In a robot cleaner the brush module hangs from two upright posts, and this part joins their tops so that a motor-driven cam between them can raise the module by 6.5 mm. The posts are spacers 6 mm across, 104 mm apart, each with a 2.9 mm screw through it; measured from the first post, the cam, of 6.25 mm radius and 5 mm wide, turns on a shaft at 90 mm, and presses up from below there at the ends of its stroke and at 86.75 mm at mid-stroke. It lies from 4.3 mm on the motor's side of the posts' line to 0.7 mm on the other, and its stop finger swings up past this part just beyond those 4.3 mm. When the robot is picked up, the module's weight of about 6 N rests through this part on two chassis sleeves with 6.4 mm bores round the posts (the first drawn out to 7.6 mm along their line), and a jam lets the cam push with 31 N at mid-stroke. A wall stands 5 mm from the posts' line on the side away from the motor, and a circuit board leaves 9.5 mm above the spacers at the top of the stroke. The plant needs 300,000 a year.

The part is a beam with its load near one end. At 31 N the moment under the cam is 31 × 17.25 × 86.75 / 104 = 446 N mm. A flat bar 8 mm wide and 3.5 mm thick would carry that, but a rib 2 mm wide and 3.5 mm high along its top makes it 3.6 times as stiff for little material. The stress in the rib's edge is then about 20 MPa, low for PA6-GF30, which also resists creep and wear under the cam.

Total height is 7 mm, inside the 9.5 mm below the board. The 8 mm width stays clear of the wall, offers the cam 4.7 of its 5 mm, and overlaps the sleeves' 6.4 mm bores all round, so the ends serve as the lower stop. It doesn't surely clear the cam's stop finger: 0.3 mm lies between them as drawn, but the posts have 0.2 mm of play each way in the sleeves and the bar 0.15 mm on its screws, 0.35 mm in all. The edge on the motor's side must be set back by 0.5 mm from 80 to 100 mm along the bar, which still offers the cam 4.2 mm and leaves the stress at about 20 MPa. The underside is left flat for cam, spacers and sleeves alike. The rib ends 5 mm short of each post to leave room for the screw heads. The bar is moulded in a plain two-part tool.

CAD program (OpenSCAD, mm):

```openscad
// Lift bar. Joins the brush module's two posts and rides on the cam.
// The origin is on the floor under the robot's centre: the first post is at x = -78, y = -26.5, the bar's underside at z = 56.5, and the cam's motor lies toward -y.

$fn = 96;

DRAFT = 0.6;
CLEAR = 3.2;  // thread-forming screws 2.9, ISO 7049
LIFT_POSTS = [[-78, -26.5], [26, -26.5]];
BAR_Z = [56.5, 60];
eps = 0.01;

module discs(r, places) {
    for (at = places) translate(at) circle(r);
}

module slot(a, b, r) {
    hull() discs(r, [a, b]);
}

// A rectangular block, true at z0, drawn up to z1 with its sides leaning in.
module pad(x0, x1, y0, y1, z0, z1, lean = DRAFT) {
    size = [x1 - x0, y1 - y0];
    inset = (z1 - z0) * tan(lean);
    translate([(x0 + x1) / 2, (y0 + y1) / 2, z0])
        linear_extrude(height = z1 - z0,
                       scale = [1 - 2 * inset / size[0], 1 - 2 * inset / size[1]])
            square(size, center = true);
}

module holes(d, places, z0, z1) {
    translate([0, 0, z0 - eps])
        linear_extrude(height = z1 - z0 + 2 * eps)
            discs(d / 2, places);
}

module bar() {
    difference() {
        union() {
            translate([0, 0, BAR_Z[0]])
                linear_extrude(height = BAR_Z[1] - BAR_Z[0])
                    slot(LIFT_POSTS[0], LIFT_POSTS[1], 4);
            pad(LIFT_POSTS[0][0] + 5, LIFT_POSTS[1][0] - 5,
                LIFT_POSTS[0][1] - 1, LIFT_POSTS[0][1] + 1,
                BAR_Z[1], BAR_Z[1] + 3.5);
        }
        holes(CLEAR, LIFT_POSTS, BAR_Z[0], BAR_Z[1]);
    }
}

bar();
```
